If a robot's carriage overruns, a shock absorber at each end of its track has to stop it. Design the piece that holds one absorber on the beam.

Take the beam's inner vertical face as datum. The beam is a steel hollow section 120 high with 12 mm corners. The absorber's axis runs parallel to the beam, 68 above its top and 24 inboard of the face. The absorber has an M25 x 1.5 body 110 long; its cap stands 35 ahead of the thread and its stroke is 25. A normal overrun brings 150 J, and the absorber is rated for 400 J. Guide blocks pass above the beam, starting 6 mm outboard of the datum face, so stay inboard of it. Two per robot, 240 a year.

The force follows from energy over stroke: 150 J over 25 mm is 6 kN on average, and the absorber's full 400 J would be 16 kN. It acts 80 mm above the highest flat metal on the beam's face, so the holder is an upright cantilever.

A plate 48 wide and 25 thick has a section modulus of 5,000 mm³. At 16 kN it sees 16,000 x 80 / 5,000 = 256 MPa. S235 would yield, so the plate is S355.

It is 186 mm long. The axis sits 24 mm from the top and from both sides, which puts one edge on the beam's inner face and leaves the guide blocks free. The lower 94 mm overlaps the beam for welding. The outline is laser-cut and the M25 x 1.5 thread runs through the full 25 mm, so the absorber can be screwed to its position and locked with a nut.

The part in FreeCAD (millimetres):

```python
"""Kick stop. The origin is on the absorber's axis, in the plate's face toward the carriage, with y up; the beam's inner face lies against one side edge, 24 from the axis."""

import FreeCAD as App
import Part
from FreeCAD import Vector

A25_THREAD = 25
STOP_T = 25
KICK_STOP = (48, 186)
KICK_STOP_H = 162

size = KICK_STOP
axis_h = KICK_STOP_H

piece = Part.makeBox(size[0], size[1], STOP_T, Vector(-size[0] / 2, -axis_h, 0))
piece = piece.cut(Part.makeCylinder(A25_THREAD / 2, STOP_T + 2, Vector(0, 0, -1)))

result = piece
Part.show(result)
```
